The turret turns on a welding robot's waist and carries its shoulder. Take the waist axis and the hub's top face as datum. The hub offers a 343.7 mm flange, an 8 mm dowel 160 mm ahead, and six M10 threads on a 160 mm radius at ±23, ±106 and ±157°. The shoulder axis lies 160 mm ahead and 302 mm up. Two reducers face each other on it, their flanges seated 94 mm either side of the middle, with 144.97 mm pilots and twelve M8 screws on 162 mm. Each gives 900 N m at peak. The lower arm, 150 mm wide at its hub, swings between them and holds both gears on one line; the turret must also stop its swing, 1° past 60° back and 90° forward from upright. For this the arm's left side has a groove, 64 to 96 mm from the shoulder axis and down to 42 mm from the middle, whose ends strike two urethane pads, 30 mm thick, glued to the turret's stop. The fixed drum below has a 189 mm radius and ends 38 mm under the datum. A dust ring of 178.9 mm radius stands inside its rim, with its top 22 mm under the datum. Spatter falls all round. The yearly need is 500, and the robot, which weighs 165 kg, is lifted by this part.

Two gears must be held in line on either side of a swinging arm, so both cheeks and the deck are one A356 sand casting. It is cast on its side, and one core forms the gap and the underside.

The cheeks stand 156 mm apart, 3 mm clear of the arm on each side, and are 22 mm thick. Walls of 14 mm join them before and behind the central opening. The gear bores are 145.15 mm, which leaves 0.18 mm of play. The arm can then line the two gears up before their cases are screwed down; tight bores would force them against each other.

A lug cast on one cheek stops the arm, so the stop needs no screws of its own. A skirt hangs to 2 mm above the drum and overlaps the dust ring by 14 mm, which keeps spatter out of the joint. Each cheek has an M10 thread on top for an eyebolt.

CAD program (FreeCAD, mm):

```python
"""Turret. z = 0 is the floor under the robot, 318 mm below the hub's top face; x runs ahead from the waist axis."""

import math
import FreeCAD as App
import Part
from FreeCAD import Vector


def sin(a):
    return math.sin(math.radians(a))


def cos(a):
    return math.cos(math.radians(a))


def tan(a):
    return math.tan(math.radians(a))


def polar(r, a):
    return r * cos(a), r * sin(a)


def ring(pcd, count, first=0):
    return [polar(pcd / 2, first + 360 * k / count) for k in range(count)]


def grid(w, h):
    return [(w / 2, h / 2), (-w / 2, h / 2), (-w / 2, -h / 2), (w / 2, -h / 2)]


def frame(at, along, out):
    """The matrix of a plane with its x axis along the one direction and its normal along the other; exact for square directions, so that round faces stay coaxial."""
    at, x, z = Vector(at), Vector(along), Vector(out)
    y = z.cross(x)
    return App.Matrix(x.x, y.x, z.x, at.x,
                      x.y, y.y, z.y, at.y,
                      x.z, y.z, z.z, at.z,
                      0, 0, 0, 1)


def offset(plane, d, x=0, y=0):
    return plane * App.Matrix(1, 0, 0, x, 0, 1, 0, y, 0, 0, 1, d, 0, 0, 0, 1)


def top(z, x=0, y=0):
    return frame((x, y, z), (1, 0, 0), (0, 0, 1))


def under(z, x=0, y=0):
    return frame((x, y, z), (1, 0, 0), (0, 0, -1))


def front(x, y=0, z=0):
    return frame((x, y, z), (0, 1, 0), (1, 0, 0))


def back(x, y=0, z=0):
    return frame((x, y, z), (0, 1, 0), (-1, 0, 0))


def side(y, x=0, z=0, out=0):
    return frame((x, y, z), (1, 0, 0), (0, out or math.copysign(1, y), 0))


def radial(r, a, z):
    return frame((*polar(r, a), z), (-sin(a), cos(a), 0), (*polar(1, a), 0))


def oblong(w, h, r, x=0, y=0):
    """An outline is a row of arcs (x, y, radius), anticlockwise, joined by tangents; a hollow arc has a negative radius."""
    return [(x + u, y + v, r) for u, v in dict.fromkeys(grid(w - 2 * r, h - 2 * r))]


STOCK, DRAFT, LEAD_IN, DRILL_POINT = 3, 1.2, 0.5, 140  # the castings have one parting and its draft


class Cut:
    def __init__(self, kind, plane, at, d=0, depth=0, over=0, fit=False, through=False, outline=None, pitch=0):
        self.kind, self.plane, self.at = kind, plane, at
        self.d, self.depth, self.over = d, depth, over
        self.fit, self.through = fit, through
        self.outline, self.pitch = outline, pitch


CENTRE = [(0, 0)]
PITCH = {2.5: 0.45, 3: 0.5, 4: 0.7, 5: 0.8, 6: 1, 8: 1.25, 10: 1.5, 12: 1.75, 14: 2}
CLEAR = {3: 3.4, 4: 4.5, 5: 5.5, 6: 6.6, 8: 9, 10: 11, 14: 15.5}
SNUG = 0.02
EASY = 0.15


def faced(plane, d, over=STOCK + 1):
    return Cut("face", plane, CENTRE, d, over=over)


def flat(plane, w, h, over=STOCK + 1):
    return Cut("flat", plane, CENTRE, over=over, outline=(w, h))


def seat(plane, d, depth, fit=True):
    return Cut("seat", plane, CENTRE, d, depth, fit=fit)


def pocket(plane, outline, depth, over=0):
    return Cut("pocket", plane, CENTRE, depth=depth, over=over, outline=outline)


def drilled(plane, at, d, depth, over=0):
    return Cut("hole", plane, at, d, depth, over=over, through=True)


def blind(plane, at, d, depth, over=0):
    return Cut("hole", plane, at, d, depth, over=over)


def broken(plane, outline, inset=0, all_round=True):
    """A chamfer on the edge of a cut face; unless it runs all round, it lies between the outline's first and last arc."""
    return Cut("edge", plane, CENTRE, depth=LEAD_IN, through=all_round, outline=[(x, y, r - inset) for x, y, r in outline])


def broken_rim(plane, d, bore=False):
    return Cut("mouth" if bore else "rim", plane, CENTRE, d, LEAD_IN)


def tick(at, along, out, length):
    """One of the two engraved marks that stand in line at an axis's zero."""
    return Cut("tick", frame(at, along, out), CENTRE, depth=0.8, outline=ring(length, 2))


def sunk(plane, at, d, depth, over=0):
    return Cut("sink", plane, at, d, depth, over=over)


def tapped(plane, at, d, depth, through=False, over=0):
    return Cut("tap", plane, at, d, depth, over=over, through=through, pitch=PITCH[d])


SHOULDER_X = 160
SHOULDER_Z = 620
BOND_SPOT = 13
TURRET_DOWEL = (8, 20)
CASE_PILOT, CASE_D, CASE_Z = 145, 178, (5, 22, 42, 52)
CASE_BOLTS = ring(162, 12)
TRUNK_CLIP = 17


def clip_reach(d):
    return d / 2 + 9


HUB_TOP = 318
HUB_FLANGE_D = 344
TURRET_BOLTS = [polar(160, s * a) for a in (23, 106, 157) for s in (1, -1)]
TURRET_DOWEL_AT = (160, 0)
SKIRT_R, SKIRT_INSIDE, SKIRT_Z, DECK, CHEEK_IN, CHEEK_OUT, BOSS_R, BOSS_FACE, DRIVE_Y, COVE = 190, 182, 282, 345, 78, 100, 103, 116, 72, 44
CHEEK = [(150, 330, 12), (SHOULDER_X, SHOULDER_Z, BOSS_R - 1), (18, 618, -36), (-104, 376, 34), (-150, 330, 12)]
CHEEK_GAP = [(-115, 300), (112, 300), (112, 378), (126, 378), (126, DECK), (300, DECK), (300, 760), (-260, 760), (-260, DECK), (-129, DECK), (-129, 392), (-115, 392)]
LEAD_BOX = (24, 388, 106, 100)
LEAD_BOX_FACE = 148
LEAD_BOX_EDGE = [oblong(LEAD_BOX[2], LEAD_BOX[3] - 8, 8, y=4)[k] for k in (3, 0, 1, 2)]  # the two sides and the top of its face
LEAD_HOLE, REAR_LUG, TURRET_CLIP = (24, 135, 18), (-196, 322, 56, 42), (10, 478, 48)
LEAD_SLOT = 13  # a finished branch is pushed sideways into its hole and slit grommet, and the lid shuts the slot
EYEBOLT_SEATS = [offset(frame((SHOULDER_X, s * 87, SHOULDER_Z), (cos(15), 0, -sin(15)), (sin(15), 0, cos(15))), BOSS_R - 2) for s in (-1, 1)]  # two DIN 580 M10 lift the robot level when the arm is turned over the connector box on the base's side and leans 15 degrees forward, with the forearm 45 degrees down
STOP_ANGLES = (124, 176)
STOP_MID = 79
STOP_PAD, STOP_LUG_END = (25, 30, 30), 45  # radial, across, thick; y of the lug's end
STOP_LUG = [(*tuple(App.Rotation(Vector(0, 0, 1), a).multVec(Vector(STOP_MID + u, s * (STOP_PAD[2] / 2 + 2), 0)))[:2], 2) for a, s in zip(STOP_ANGLES, (1, -1)) for u in (-10.5 * s, 10.5 * s)]
WELL_Z = 339
WELL_SCREWS = [(x, y) for x in (-100, 97) for y in (-32, 32)]
TURRET_CUTS = dict(
    hem=faced(under(SKIRT_Z), 386),
    hem_edge=broken_rim(under(SKIRT_Z), 2 * SKIRT_R), hem_mouth=broken_rim(under(SKIRT_Z), 2 * SKIRT_INSIDE, bore=True),
    pilot=seat(under(310), HUB_FLANGE_D, HUB_TOP - 310),
    bolts=drilled(under(HUB_TOP), TURRET_BOLTS, CLEAR[10], 30),
    dowel=blind(under(HUB_TOP, *TURRET_DOWEL_AT), CENTRE, TURRET_DOWEL[0] + SNUG, 11))
for s in (-1, 1):
    TURRET_CUTS |= {
        f"boss{s}": faced(side(s * BOSS_FACE, SHOULDER_X, SHOULDER_Z), 210),
        f"room{s}": seat(side(s * BOSS_FACE, SHOULDER_X, SHOULDER_Z), CASE_D + 1, BOSS_FACE - DRIVE_Y - CASE_Z[1], fit=False),
        f"pilot{s}": seat(side(s * (DRIVE_Y + CASE_Z[1]), SHOULDER_X, SHOULDER_Z), CASE_PILOT + EASY, 18),  # the arm lines the two gears up before their cases are screwed down
        f"case{s}": tapped(side(s * (DRIVE_Y + CASE_Z[1]), SHOULDER_X, SHOULDER_Z), CASE_BOLTS, 8, 18.5),
        f"lid_face{s}": flat(side(s * LEAD_BOX_FACE, LEAD_BOX[0], 396), 112, 96),
        f"lead_slot{s}": pocket(side(s * LEAD_BOX_FACE, LEAD_HOLE[0], 432), oblong(LEAD_SLOT, 28, 6), LEAD_BOX_FACE - LEAD_HOLE[1]),
        f"lid{s}": tapped(side(s * LEAD_BOX_FACE, LEAD_BOX[0], 400), ring(82, 2), 6, 13),
        f"box_edge{s}": broken(frame((LEAD_BOX[0], s * LEAD_BOX_FACE, LEAD_BOX[1]), (-s, 0, 0), (0, s, 0)), LEAD_BOX_EDGE, LEAD_BOX_FACE * tan(DRAFT), all_round=False),
        f"boss_edge{s}": broken_rim(side(s * BOSS_FACE, SHOULDER_X, SHOULDER_Z), 2 * (BOSS_R + 1 - BOSS_FACE * tan(DRAFT))),
        f"room_edge{s}": broken_rim(side(s * BOSS_FACE, SHOULDER_X, SHOULDER_Z), CASE_D + 1, bore=True)}
SLING = seat(side(CHEEK_OUT + 1, 160, 468), 36, 24, fit=False)
TURRET_CUTS |= dict(sling=SLING, sling_edge=broken_rim(offset(SLING.plane, -1), SLING.d, bore=True), options=tapped(side(CHEEK_OUT, 140, 420), grid(30, 26), 6, 22, through=True),
                    heads=sunk(top(DECK - 1), TURRET_BOLTS[2:4], 20, 0, over=3), grommets=sunk(top(433, LEAD_HOLE[0]), ring(2 * LEAD_HOLE[1], 2, 90), 25, 0, over=4),
                    lug=faced(back(REAR_LUG[0] - REAR_LUG[2] / 2 + 2, 0, REAR_LUG[1]), 64, over=6),
                    earth=sunk(top(391, -122, 40), CENTRE, BOND_SPOT + 2, 0, over=2), **{f"eye_seat{k}": sunk(plane, CENTRE, 25, 0, over=3) for k, plane in enumerate(EYEBOLT_SEATS)},
                    spare=tapped(side(-CHEEK_OUT, 61, 457), CENTRE, 6, 14),
                    waist_zero=tick((SKIRT_R, 0, SKIRT_Z + 20), (0, 0, 1), (1, 0, 0), 44), shoulder_zero=tick((SHOULDER_X + BOSS_R - 0.8, CHEEK_IN + 8, SHOULDER_Z), (0, 1, 0), (1, 0, 0), 20))
TURRET_JIG = dict(
    clip=tapped(side(CHEEK_OUT, *TURRET_CLIP[:2]), CENTRE, 6, 22, through=True),
    trunk=tapped(front(CHEEK_GAP[0][0], -clip_reach(TRUNK_CLIP), 354), CENTRE, 6, 14, through=True),
    earth=tapped(TURRET_CUTS["earth"].plane, CENTRE, 5, 11),
    **{f"gauge{s}": tapped(radial(SKIRT_R, 3 * s, SKIRT_Z + 13), CENTRE, 4, 9, through=True, over=0.5) for s in (-1, 1)},  # blanked threads for the waist's mastering gauge
    well=tapped(top(WELL_Z), WELL_SCREWS, 5, 12, through=True),
    **{f"eye{k}": tapped(plane, CENTRE, 10, 18) for k, plane in enumerate(EYEBOLT_SEATS)},
    **{f"lead{s}": drilled(top(433, LEAD_HOLE[0], s * LEAD_HOLE[1]), CENTRE, LEAD_HOLE[2], 7) for s in (-1, 1)})


def tangents(arcs, inset=0):
    """For each arc of an outline: where it begins, its middle and where it ends."""
    arcs = [(x, y, r - inset) for x, y, r in arcs]
    ways = [math.atan2(b[1] - a[1], b[0] - a[0]) + math.asin((a[2] - b[2]) / math.dist(a[:2], b[:2])) for a, b in zip(arcs, arcs[1:] + arcs[:1])]
    found = []
    for (x, y, r), come, go in zip(arcs, ways[-1:] + ways, ways):
        turn = (go - come) % math.tau if r > 0 else -((come - go) % math.tau)
        found.append([(x + r * math.sin(w), y - r * math.cos(w)) for w in (come, come + turn / 2, go)])
    return found


def outline_edges(arcs, plane, inset=0):
    """The arcs of an outline, each followed by the line to the next."""
    corners = tangents(arcs, inset)
    edges = []
    for here, following in zip(corners, corners[1:] + corners[:1]):
        begin, middle, end, after = [plane.multVec(Vector(x, y, 0)) for x, y in (*here, following[0])]
        edges += [Part.Arc(begin, middle, end).toShape(), Part.LineSegment(end, after).toShape()]
    return edges


def contour(arcs, plane, inset=0):
    return Part.Wire(outline_edges(arcs, plane, inset))


def prism(arcs, plane, height):
    """An outline raised along the plane's normal, without draft."""
    normal = Vector(plane.A13, plane.A23, plane.A33)
    return Part.Face(contour(arcs, plane)).extrude(normal * height)


def across(y):
    return frame((0, y, 0), (1, 0, 0), (0, -1, 0))


def polygon(points, plane=across(0)):
    corners = [plane.multVec(Vector(x, y, 0)) for x, y in points]
    return Part.Face(Part.makePolygon(corners + corners[:1]))


def revolved(points):
    return polygon(points).revolve(Vector(0, 0, 0), Vector(0, 0, 1), 360)


def rod(plane, d, start, end):
    """A round bar on the plane's normal."""
    return Part.makeCylinder(d / 2, end - start, Vector(0, 0, start)).transformed(plane)


def boss(plane, d, height):
    """A cast boss with its draft."""
    return Part.makeCone(d / 2, d / 2 - height * tan(DRAFT), height).transformed(plane)


def drafted(arcs, plane, height, edge=0):
    """An outline raised from the parting along the plane's normal (against it for a negative height), with draft and a rounded edge."""
    end = offset(plane, height)
    pad = Part.makeLoft([contour(arcs, plane), contour(arcs, end, abs(height) * tan(DRAFT))], True, True)
    if edge:
        to_end = end.inverse()
        pad = pad.makeFillet(edge, [e for e in pad.Edges if all(abs(to_end.multVec(v.Point).z) < 1e-4 for v in e.Vertexes)])
    return pad


def slab(arcs, half, edge=0, y=0):
    """An outline in XZ, drafted to both sides of its parting."""
    return drafted(arcs, across(y), half, edge).fuse(drafted(arcs, across(y), -half, edge))


def drill_depth(cut):
    """The full-diameter depth of the drill ahead of a tap."""
    return cut.depth + (0 if cut.through else 2 * cut.pitch)


def removed(cut):
    """What one machined feature takes away."""
    if cut.kind == "flat":
        w, h = cut.outline
        return [Part.makeBox(w, h, cut.over, Vector(-w / 2, -h / 2, 0)).transformed(cut.plane)]
    if cut.kind == "pocket":
        return [prism(cut.outline, offset(cut.plane, -cut.depth), cut.depth + cut.over)]
    if cut.kind == "tick":
        slots = [contour([(*p, r) for p in cut.outline], offset(cut.plane, z)) for r, z in ((0.05, 0.05 - cut.depth), (2 * cut.depth, cut.depth))]
        return [Part.makeLoft(slots, True, True)]
    if cut.kind == "edge":
        corners = tangents(cut.outline)
        path = outline_edges(cut.outline, cut.plane)
        start = Vector(*corners[0][2], 0)
        along = (Vector(*corners[1][0], 0) - start).normalize()
        section = cut.plane * frame(start, along.cross(Vector(0, 0, 1)), along * -1)
        wedge = polygon([(-cut.depth, 0), (cut.depth, -2 * cut.depth), (cut.depth, 0)], section)
        spine = Part.Wire(path[1:] + path[:1] if cut.through else path[1:-2])
        return [spine.makePipeShell([wedge.OuterWire], True, False)]
    r, low, high = cut.d / 2, -cut.depth, cut.over
    if cut.kind in ("rim", "mouth"):
        out = cut.depth if cut.kind == "rim" else -cut.depth
        points = [(r - out, 0), (r + out, 2 * low), (r + out, 0)]
    elif cut.kind == "seat" and cut.fit:
        points = [(0, low), (r, low), (r, -LEAD_IN), (r + LEAD_IN, 0), (0, 0)]
    elif cut.kind == "tap" and not cut.through:
        core, end = round(cut.d - cut.pitch + 0.01, 1) / 2, -drill_depth(cut)
        points = [(0, end - core / tan(DRILL_POINT / 2)), (core, end), (core, low), (r, low), (r, high), (0, high)]
    elif cut.kind == "hole" and not cut.through:
        points = [(0, low - r / tan(DRILL_POINT / 2)), (r, low), (r, high), (0, high)]
    else:
        points = [(0, low), (r, low), (r, high), (0, high)]
    tool = revolved(points)
    return [tool.transformed(offset(cut.plane, 0, x, y)) for x, y in cut.at]


def machine(shape, *tables):
    """Cuts the listed faces, seats, pockets and holes into the part."""
    for table in tables:
        for cut in table.values():
            for tool in removed(cut):
                shape = shape.cut(tool)
    return shape


def turret_form():
    ridge, foot = DECK + 3.5, CHEEK_OUT - 0.5
    # the deck sweeps up into the cheeks
    corner, inner = Vector(SKIRT_R, 0, DECK - 2), Vector(168, 0, DECK + 3)
    slope = (inner - corner).normalize()
    reach = 8 / math.tan(slope.getAngle(Vector(0, 0, -1)) / 2)
    centre = corner + Vector(-8, 0, -reach)
    begin, end = corner + Vector(0, 0, -reach), corner + slope * reach
    shoulder = Part.Arc(begin, centre + (corner - centre).normalize() * 8, end).toShape()
    rest = Part.makePolygon([end, inner, Vector(128, 0, DECK + 52), Vector(0, 0, DECK + 52), Vector(0, 0, SKIRT_Z - 8), Vector(SKIRT_R, 0, SKIRT_Z - 8), begin])
    skirt = Part.Face(Part.Wire([shoulder] + rest.Edges)).revolve(Vector(0, 0, 0), Vector(0, 0, 1), 360)
    for s in (-1, 1):
        high = Vector(-200, s * foot, DECK + COVE)
        low = Vector(-200, s * (foot + COVE - 2), DECK + 0.5)
        chord = low - high
        sagitta = COVE - math.sqrt(COVE ** 2 - (chord.Length / 2) ** 2)
        middle = (high + low) * 0.5 + Vector(0, s * chord.z, -s * chord.y).normalize() * sagitta
        rest = Part.makePolygon([low, Vector(-200, s * 200, ridge - 200 * tan(DRAFT)), Vector(-200, s * 200, 420), Vector(-200, s * foot, 420), high])
        sweep = Part.Face(Part.Wire([Part.Arc(high, middle, low).toShape()] + rest.Edges))
        skirt = skirt.cut(sweep.extrude(Vector(400, 0, 0)))
    form = skirt.fuse(slab(CHEEK, CHEEK_OUT, 5))
    for s in (-1, 1):
        form = form.fuse(boss(side(0, SHOULDER_X, SHOULDER_Z, s), 2 * BOSS_R + 2, BOSS_FACE + STOCK))
    form = form.fuse(slab(oblong(*LEAD_BOX[2:], 8, *LEAD_BOX[:2]), LEAD_BOX_FACE + 2))
    form = form.fuse(slab(oblong(*REAR_LUG[2:], 6, *REAR_LUG[:2]), 22, 3))
    return form.removeSplitter()


def turret_core():
    axis = side(0, SHOULDER_X, SHOULDER_Z, 1)
    core = polygon(CHEEK_GAP, across(-CHEEK_IN)).extrude(Vector(0, 2 * CHEEK_IN, 0))
    core = core.cut(prism(STOP_LUG, side(CHEEK_IN, SHOULDER_X, SHOULDER_Z, -1), CHEEK_IN - STOP_LUG_END))
    root = [e for e in core.Edges
            if all(abs(v.Y - CHEEK_IN) < 1e-4 for v in e.Vertexes)
            and math.hypot(e.CenterOfMass.x - SHOULDER_X, e.CenterOfMass.z - SHOULDER_Z) < BOSS_R]
    core = core.makeFillet(2.5, root)
    core = core.fuse(revolved([(0, 240), (205, 240), (205, SKIRT_Z - STOCK), (SKIRT_INSIDE, SKIRT_Z - STOCK), (SKIRT_INSIDE, 306), (178, 310), (169, 310), (169, HUB_TOP - STOCK), (126, HUB_TOP - STOCK), (118, 334), (0, 334)]))
    for x, y in WELL_SCREWS:
        core = core.cut(prism(oblong(36, 20, 8, x + math.copysign(9, x), y), top(WELL_Z), -12))
    for a, b in ((-150, -CHEEK_IN), (CHEEK_IN - 3, 150)):
        core = core.fuse(rod(axis, CASE_PILOT - 2 * STOCK, a, b))
    for a, b in ((-150, -97), (97, 150)):
        core = core.fuse(rod(axis, CASE_D - 5, a, b))
    core = core.fuse(prism(oblong(64, 70, 10, LEAD_BOX[0], 392), across(185), 370))
    return core.removeSplitter()


turret = turret_form().cut(turret_core()).removeSplitter()
turret = machine(turret, TURRET_CUTS, TURRET_JIG)

result = turret
Part.show(result)
```
